- Upright inside a welded desk frame. It ties the table to the base beside the operator's knees, and holds the front of a motorised stage.
- Heights from the floor; y rearwards from the table's centre.
- Below: the top of a 40 mm square rail, at 130 mm. Above: the underside of a 40 mm square joist, at 715 mm. Both are centred 300 mm to the side, and the post is centred on y = 70.
- A 40 mm square drawer rail is welded to its front at 645 mm, and a stage rail of the same size to its rear at 528 mm.
- Sheet panels are welded to its front and rear, flush with the rails' knee sides, and one to its own knee side.
- Loads: 500 N from the table, at most 620 N from the stage's weight, and at most 1,130 N fore and aft at 528 mm from the stage's motor.
- 720 a year, two in each desk.

Four 40 mm members and several sheets meet this post, so it takes their width: S235 square tube, 40 × 40 × 2 mm, sawn square to 585 mm. A narrower post would leave steps where the panels should lie flush.

Strength doesn't decide the section. The vertical loads add up to 1,120 N on about 300 mm², under 4 MPa. If one post took the whole motor force, with both ends held by welds, the moment at its top would be 1,130 × 398² × 187 / 585² = 98,000 N mm, or 28 MPa.

Square ends seat flat on the rail below and against the joist above, and can be welded all round. The drawer and stage rails butt against plain faces, so there are no slots or holes to position.

CAD program (CadQuery, mm):

```python
"""Knee post."""

import cadquery as cq

TOP_T = 15
TOP_Z = 770
TUBE, TUBE_WALL, TUBE_R = 40, 2, 3
RIM_Z = TOP_Z - TOP_T - TUBE
BASE_Z = 90
SILL_Z = BASE_Z + TUBE


def tube(length):
    """Square tube along x, about its middle."""
    bore_size = TUBE - 2 * TUBE_WALL
    bore = cq.Workplane("XY").box(length, bore_size, bore_size).edges("|X").fillet(TUBE_R - TUBE_WALL)
    return cq.Workplane("XY").box(length, TUBE, TUBE).edges("|X").fillet(TUBE_R).cut(bore)


length = RIM_Z - SILL_Z

result = tube(length)
```
